A worm gearbox for conveyors in hosed-down halls needs 4,000 cases a year, light enough for one person to fit. From the output axis and mid-plane, M8 feet on 80 x 70 mm lie 60 mm below; one side face at 43.5 mm has a 70 h8 spigot and four M8 threads on 85 mm, with a 6008 bearing inside it, and the cover opposite seats at 35 mm in an 86 mm bore with eight M5 on 96 mm, and its four 13 mm bosses, on 85 mm, reach 6.5 mm into the case. The worm runs 50 mm above, in a 6006 bearing from 40 mm on one side, closed by a flange at 60 mm on four M6 on a 70 mm circle, and a 6204 from 36 mm on the other; its 36 mm collar enters 6 mm high to clear the wheel, its thrust is 2,120 N either way, and the output carries 80 N m and 2,270 N sideways 46 mm out. The feet's 80 x 70 mm pattern repeats on top, 84 mm above the output axis; both ends, at 60 mm, take M8 bolts 70 mm apart, 40 mm below the axis and, at the 6204's end, also 64 mm above it. An M16 x 1.5 oil plug sits on top, 23 mm toward the flange.

Two crossed shafts and mounting faces on several sides have to share one light part. At 4,000 a year a die pays, and iron would weigh 2.7 times as much as A380. Ribs, bosses and drafted walls come from the die; seats, faces and threads are machined.

A 94 mm drum surrounds the wheel and a tunnel surrounds the worm. A 4 mm web on the mid-plane ties both to a 4.5 mm outer frame with the feet, so bearing loads reach the bolts without thick walls. The tunnel is 49.4 mm across at the worm's collar, so the collar passes: 18 + 6 = 24 mm of radius against 24.7.

Thrust toward the tail goes into a circlip in a 49.5 mm groove in the 47 mm bore. The groove's shoulder has 190 mm², so 2,120 N presses on it with 11 N/mm².

Two of the cover's M5 holes end over the worm's tunnel. An ordinary drill's point goes 1.3 mm deeper than the hole; at 9.8 mm, which an 8.2 mm thread and a common tap need, it would leave 0.1 mm of metal under the one nearer the flange, which oil can get through. The M5 x 10 screws pass through 3 mm of cover and enter only 7 mm, so all eight threads are 7.5 mm deep in 8.7 mm holes, cut with a bottoming tap, whose lead takes 1.5 pitches. The point then ends 25.7 mm from the worm's axis, against the tunnel's radius of 24.5 mm there: 1.2 mm of metal is left, and 1.6 mm under the other hole.

The foot slots are open at the sides, so bolts can be slid in.

The part in CadQuery (millimetres):

```python
"""Housing, from the output axis and mid-plane: y is up, x runs toward the input flange and z toward the cover."""

from math import cos, radians, sin, tan
import cadquery as cq

SIDES = (-1, 1)
DIAGONALS = (45, 135, 225, 315)
DRAFT = 1.5
STOCK = 0.5
LEAD_IN, LEAD_ANGLE = 0.6, 30  # cones that seals, O-rings and press fits enter by
PITCH = {4: 0.7, 5: 0.8, 6: 1, 8: 1.25}
B6008, B6006, B6204 = (40, 68, 15), (30, 55, 13), (20, 47, 14)  # ISO 15
OUT_SEAL = (40, 62, 7)
CLIP_47 = (49.5, 1.75, 4.4, 6.4, 2.5, 7.3)  # DIN 472: groove, thickness, width, lug, hole, gap
SHIM = 0.5
CENTRES, FOOT, TOP, CASE_X, CASE_Z = 50, 60, 84, 60, 42.5
PAD, PAD_L, PAD_W, PAD_DRAFT, CASE_WALL, WEB = 1.5, 30, 15, 5, 4.5, 4
MOUNT_D, MOUNT_X, MOUNT_Z, MOUNT_LOW, MOUNT_HIGH, NUT_ROOM = 8.5, 40, 35, -40, 64, 17.5
SIDE_FACE, SPIGOT_D, SPIGOT_END, SIDE_PCD, SIDE_TAP = 43.5, 70, 46, 85, 12
ROOM_D = 86
DRUM_D = 94
OUT_BEARING = 21
SIDE_CORE = 6.4
OUT_SHOULDER = OUT_BEARING + B6008[2]
COVER_SEAT = 35
COVER_D = 106
COVER_PCD = 96
COVER_TAP = 7.5  # the cover's screws enter 7 mm
NEST_D = 19
NEST_DEPTH = 7
MOUTH_D = 87.4
GROOVE_W, GROOVE_PITCH, SIDE_RIBS, RIB_T, RIB_Z = 6.5, 10, (48, 38, 28), 2, 30
PLUG_X, PLUG_D, PLUG_SEAT, PLUG_SPOT = 23, 16, 79.5, 23
NECK_PCD = 70
NECK_TAP = 12
TAIL_BEARING, NOSE_BEARING = -36, 40  # the worm's shoulders
WORM_TAIL = TAIL_BEARING - B6204[2]
TAIL_CLIP = WORM_TAIL - SHIM


def polar(radius, angle):
    return radius * cos(radians(angle)), radius * sin(radians(angle))


def bolt_circle(diameter, angles=DIAGONALS):
    return [polar(diameter / 2, a) for a in angles]


def lean(depth, angle=DRAFT):
    return depth * tan(radians(angle))


def solid(outline):
    return [(0, outline[0][1]), *outline, (0, outline[-1][1])]


def turned(points, plane="XZ"):
    """Revolves a half section (radius, height) about the plane's upright axis."""
    return cq.Workplane(plane).polyline(points).close().revolve(360, (0, 0), (0, 1))


def ring(bore, outside, z0, z1, plane="XZ"):
    return turned([(bore / 2, z0), (outside / 2, z0), (outside / 2, z1), (bore / 2, z1)], plane)


def lead_in(bore, z, way, plane="XZ"):
    """Eases the mouth of a bore that runs from z upward (1) or downward (-1)."""
    return turned(solid([(bore / 2 + LEAD_IN, z), (bore / 2 - LEAD_IN, z + way * lean(2 * LEAD_IN, 90 - LEAD_ANGLE))]), plane)


def drill(places, along, diameter, depth):
    return cq.Workplane().newObject(
        [cq.Solid.makeCylinder(diameter / 2, depth, cq.Vector(*p), cq.Vector(*along)) for p in places]
    )


def tap(places, along, size, depth, lead=2):
    """Blind threads, drilled deeper by the tap's lead, in pitches."""
    pitch = PITCH[size]
    return drill(places, along, size, depth).add(drill(places, along, size - pitch, depth + lead * pitch))


def tapered(places, along, diameter, depth, draft=2):
    """Round bosses, or the tapered holes that the die leaves."""
    end = diameter / 2 - lean(depth, draft)
    return cq.Workplane().newObject(
        [cq.Solid.makeCone(diameter / 2, end, depth, cq.Vector(*p), cq.Vector(*along)) for p in places]
    )


def blocks(places, length, width, depth, draft, corner=0):
    """Blocks on the points of a workplane, narrowing by the draft over their depth."""
    ends = []
    for z, inset in (0, 0), (depth, lean(abs(depth), draft)):
        end = cq.Sketch().rect(length - 2 * inset, width - 2 * inset)
        if corner:
            end = end.vertices().fillet(corner - inset)
        ends.append(end.moved(cq.Location(cq.Vector(0, 0, z))))
    block = cq.Workplane().placeSketch(*ends).loft().val()
    return places.eachpoint(lambda place: block.moved(place), True)


def level(points, z):
    return [(*p, z) for p in points]


WORM_PLANE = cq.Plane((0, CENTRES, 0), (0, 0, 1), (0, 1, 0))
COVER_SCREWS = bolt_circle(COVER_PCD, [22.5 + 45 * k for k in range(8)])
HOLLOW_BOSSES = [(x, y) for x, y in COVER_SCREWS if y < CENTRES / 2]
NECK_SCREWS = [(CASE_X, CENTRES + y, z) for y, z in bolt_circle(NECK_PCD)]
TOP_HOLES = [(a * MOUNT_X, TOP, b * MOUNT_Z) for a in SIDES for b in SIDES]
TAIL_HOLES = [(-CASE_X, MOUNT_HIGH, s * MOUNT_Z) for s in SIDES]
NOSE_HOLES = [(CASE_X, MOUNT_LOW, s * MOUNT_Z) for s in SIDES]
WHEEL_ROOM = solid([(30.2, -SPIGOT_END - STOCK), (30.5, STOCK - OUT_SHOULDER), (33.2, STOCK - OUT_SHOULDER), (33.6, -OUT_BEARING),
                    (40, -OUT_BEARING), (41.6, 2 - OUT_BEARING), (42.6, COVER_SEAT + STOCK)])
WORM_ROOM = solid([(23.8, TAIL_BEARING + 1), (24.8, NOSE_BEARING - 0.5), (26.7, NOSE_BEARING - 0.5), (27.2, CASE_X + STOCK)])
TAIL_ROOM = solid([(23.2, -CASE_X - STOCK), (22.7, TAIL_BEARING + 1)])


def housing_casting():
    half, high, middle = CASE_X - PAD, FOOT + TOP - 2 * PAD, (TOP - FOOT) / 2
    inside = half - CASE_WALL
    roof = cq.Workplane(cq.Plane((0, TOP - PAD, 0), (1, 0, 0), (0, -1, 0)))

    # one half of the frame, with its corner pads
    case = cq.Workplane(origin=(0, middle, 0)).rect(2 * half, high).extrude(CASE_Z)
    for (x, y), length in ((half, 0), FOOT + TOP), ((0, high / 2), 2 * CASE_X):
        for s in SIDES:
            side = cq.Workplane(cq.Plane((s * x, middle + s * y, CASE_Z), (0, 0, 1), (s * x, s * y, 0)))
            corners = side.pushPoints([(0, -length / 2), (0, length / 2)])
            case = case.union(blocks(corners, 2 * PAD_W, 2 * PAD_L, PAD + STOCK, PAD_DRAFT))
    case = case.intersect(
        cq.Workplane(origin=(0, middle, 0))
        .box(2 * (CASE_X + STOCK), FOOT + TOP + 2 * STOCK, CASE_Z, centered=(True, True, False))
    )
    case = case.cut(
        blocks(cq.Workplane(origin=(0, middle, CASE_Z)), 2 * inside, high - 2 * CASE_WALL, WEB / 2 - CASE_Z, 1, 3)
    )

    # ribs beside the drum
    rib_tops = cq.Workplane(origin=(0, 0, RIB_Z))
    ribs = rib_tops.pushPoints([(-38, y) for y in SIDE_RIBS] + [(38, y) for y in SIDE_RIBS[:2]])
    case = case.union(blocks(ribs, 36, RIB_T, -RIB_Z, -1))

    # bosses for the flange screws, scooped out for the nut and washer under the top hole
    scoop = drill(TOP_HOLES[-1:], (0, -1, 0), NUT_ROOM, 20)
    for _, y, z in NECK_SCREWS:
        if z > 0:
            boss = blocks(rib_tops.pushPoints([(48, y)]), 16, 11, -RIB_Z, -1)
            case = case.union(boss.cut(scoop))

    # rib along the worm's tunnel
    case = case.union(blocks(cq.Workplane(origin=(4, CENTRES + 13, RIB_Z + 3)), 57, RIB_T, -10, -DRAFT))
    case = case.union(
        cq.Workplane(origin=(0, TOP - 16, 0)).box(2 * inside + 2, 24, 26.5, centered=(True, True, False))
    )
    case = case.mirror("XY", union=True)

    # grooves between the top fins, and a pocket at each end
    case = (
        case.cut(blocks(roof.rarray(1, GROOVE_PITCH, 1, 5), 80, GROOVE_W, 22, DRAFT, 2))
        .cut(blocks(roof.pushPoints([(-48.5, 0)]), 11, 46, 22, DRAFT, 2))
        .cut(blocks(roof.pushPoints([(48.5, 0)]), 11, 36, 22, DRAFT, 2))
        .union(tapered([(PLUG_X, TOP - PAD, 0)], (0, -1, 0), PLUG_SPOT + 5, 10, -DRAFT))
    )

    # small pockets in the top pads
    pad_tops = roof.workplane(offset=-PAD - STOCK)
    case = case.cut(blocks(pad_tops.rarray(105, 2 * MOUNT_Z, 2, 2), 7, 8, 3, 5, 2))

    case = case.union(
        turned(solid([(28, -CASE_X - STOCK), (28, -28), (29, -27), (29, 33), (32, 36), (32, half - 1)]), WORM_PLANE)
    )
    # seat of the input flange
    case = case.union(
        blocks(cq.Workplane("YZ", origin=(half - 1, CENTRES, 0)), 64, 64, 1 + PAD + STOCK, PAD_DRAFT, 6)
    )
    case = case.union(tapered(level(COVER_SCREWS, COVER_SEAT + STOCK), (0, 0, -1), 10, COVER_SEAT, -1))
    face, end = -SIDE_FACE - STOCK, -SPIGOT_END - STOCK
    case = case.union(
        turned(solid([(SPIGOT_D / 2 + STOCK, end), (SPIGOT_D / 2 + 0.7, face), (39, face), (39.5, -25), (DRUM_D / 2 - 2, -25),
                      (DRUM_D / 2, -23), (DRUM_D / 2 + 0.7, 0), (DRUM_D / 2, COVER_SEAT + STOCK)]))
    )
    # bosses for the side face's four M8 threads
    case = case.union(tapered(level(bolt_circle(SIDE_PCD), face), (0, 0, 1), 15, SIDE_FACE, -1))

    return (
        case.cut(tapered(level(bolt_circle(SIDE_PCD), COVER_SEAT + STOCK), (0, 0, -1), NEST_D, NEST_DEPTH + STOCK, 4))
        .cut(turned(WHEEL_ROOM))
        .cut(turned(WORM_ROOM, WORM_PLANE))
        .cut(turned(TAIL_ROOM, WORM_PLANE))
        .cut(tapered(level(bolt_circle(SIDE_PCD), face), (0, 0, 1), SIDE_CORE, 20))
        .cut(tapered(level(COVER_SCREWS, COVER_SEAT + STOCK), (0, 0, -1), 3.8, 9))
        .cut(tapered(level(HOLLOW_BOSSES, -RIB_Z), (0, 0, 1), 6.2, 50, 1))
        .cut(tapered([(x + STOCK, y, z) for x, y, z in NECK_SCREWS], (-1, 0, 0), 4.7, 14))
        .cut(tapered([(PLUG_X, TOP - PAD, 0)], (0, -1, 0), PLUG_D - 2.5, 6))
        .cut(tapered([(PLUG_X, TOP - PAD, 0)], (0, -1, 0), PLUG_SPOT - 2 * STOCK, TOP - PAD - PLUG_SEAT - STOCK, 5))
    )


housing = (
    housing_casting()
    .intersect(cq.Workplane(origin=(0, (TOP - FOOT) / 2, 0)).box(2 * CASE_X, FOOT + TOP, 2 * SPIGOT_END))
    .cut(ring(0, COVER_D + 1, COVER_SEAT, COVER_SEAT + 1))
    .cut(ring(SPIGOT_D, COVER_D, -SPIGOT_END, -SIDE_FACE))
    .cut(ring(0, ROOM_D, OUT_BEARING - 1, COVER_SEAT))
    .cut(ring(0, MOUTH_D, COVER_SEAT - NEST_DEPTH, COVER_SEAT))
    .cut(ring(0, B6008[1], -OUT_SHOULDER, 0))
    .cut(ring(0, OUT_SEAL[1], -SPIGOT_END, 0))
    .cut(ring(0, B6006[1], NOSE_BEARING - 1, CASE_X, WORM_PLANE))
    .cut(ring(0, B6204[1], -CASE_X, 0, WORM_PLANE))
    .cut(ring(0, CLIP_47[0], TAIL_CLIP - CLIP_47[1] - 0.1, TAIL_CLIP, WORM_PLANE))
    .cut(lead_in(ROOM_D, COVER_SEAT - NEST_DEPTH, -1))
    .cut(lead_in(OUT_SEAL[1], -SPIGOT_END, 1))
    .cut(lead_in(B6006[1], CASE_X, -1, WORM_PLANE))
    .cut(lead_in(B6204[1], -CASE_X, 1, WORM_PLANE))
    .cut(tap(level(COVER_SCREWS, COVER_SEAT), (0, 0, -1), 5, COVER_TAP, 1.5))  # bottoming tap: two end over the worm's tunnel
    .cut(tap(level(bolt_circle(SIDE_PCD), -SIDE_FACE), (0, 0, 1), 8, SIDE_TAP))
    .cut(tap(NECK_SCREWS, (-1, 0, 0), 6, NECK_TAP))
    .cut(drill([(PLUG_X, TOP, 0)], (0, -1, 0), PLUG_SPOT, TOP - PLUG_SEAT))
    .cut(drill([(PLUG_X, TOP, 0)], (0, -1, 0), PLUG_D, 15))
)
for holes, along in (TOP_HOLES, (0, -1, 0)), (TAIL_HOLES, (1, 0, 0)), (NOSE_HOLES, (-1, 0, 0)):
    housing = housing.cut(drill(holes, along, MOUNT_D, 7))

# open bolt slots
feet = [cq.Plane((s * MOUNT_X, -FOOT, 0), (0, 0, 1), (0, 1, 0)) for s in SIDES]
for plane in (*feet, cq.Plane((-CASE_X, MOUNT_LOW, 0), (0, 0, 1), (1, 0, 0))):
    housing = housing.cut(
        cq.Workplane(plane)
        .rarray(2 * MOUNT_Z + 10, 1, 2, 1)
        .slot2D(10 + MOUNT_D, MOUNT_D)
        .extrude(7)
    )

result = housing
```
